A box column of 3 mm steel, 240 x 270 mm outside and 341 mm tall, carries the conveyor deck of a robot and needs a bolting face at foot and head. From the column's axis, with x along the 240 mm side, both the disc below and the deck plate above offer M8 threads at x = ±40 and ±105, y = ±148. Each also has an 8.1 mm hole and a slot at x = 0, y = ±148 for 8 mm dowels. At the foot a 40 mm rotor with its cable rises through the middle, and its torque arm is screwed down at x = 66, from above, once the column stands. At the head a 42 mm plug hangs through. The tilting moment reaches 350 N m and the torque 200 N m. We build 300 robots a year, with two faces each.

One plate serves both ends, which saves a second part. It is 270 x 320 x 8 mm, laser-cut from S235, which welds to the column.

The M8 holes lie 13 mm outside the column's wall, where a key reaches them. Under 350 N m the outermost screw takes 350,000 x 105 / (4 x 105² + 4 x 40²) = 0.73 kN. Over 13 mm that bends a 50 mm strip of 8 mm plate with 18 MPa, far below yield.

The 100 mm centre hole passes rotor, cable and plug, and still leaves metal at 66 mm for the torque arm. There the plate has an M5 thread, and opposite it a 13 mm hole. With the head's plate turned by half a turn, that hole stands right above the arm's screw and lets a long driver through.

The two dowel holes are reamed to 7.98 mm for a press fit. This is done in the welded column, since welding would shift them.

The model, in CadQuery:

```python
"""Column flange."""

import cadquery as cq

CLEAR = {3: 3.4, 4: 4.5, 5: 5.5, 6: 6.6, 8: 9.0, 12: 13.0}  # ISO 273 clearance holes
DOWEL_SEAT = 7.98
ARM_R = 66
FLANGE_L, FLANGE_W, FLANGE_T, FLANGE_HOLE, FLANGE_X, FLANGE_Y = 270, 320, 8, 100, (40, 105), 148
ACCESS_D = 13
BOTH = (-1, 1)

FLANGE_HOLES = [(a * x, b * FLANGE_Y) for a in BOTH for x in FLANGE_X for b in BOTH]
FLANGE_DOWELS = [(0, b * FLANGE_Y) for b in BOTH]

result = (
    cq.Workplane("XY")
    .box(FLANGE_L, FLANGE_W, FLANGE_T, centered=(True, True, False))
    .edges("|Z")
    .fillet(6)
    .faces(">Z")
    .workplane(origin=(0, 0, FLANGE_T))
    .hole(FLANGE_HOLE)
    .pushPoints(FLANGE_HOLES)
    .hole(CLEAR[8])
    .pushPoints(FLANGE_DOWELS)
    .hole(DOWEL_SEAT)
    .pushPoints([(ARM_R, 0)])
    .hole(5)
    .pushPoints([(-ARM_R, 0)])
    .hole(ACCESS_D)  # in the upper flange, for the driver of the torque arm's screw
)
```
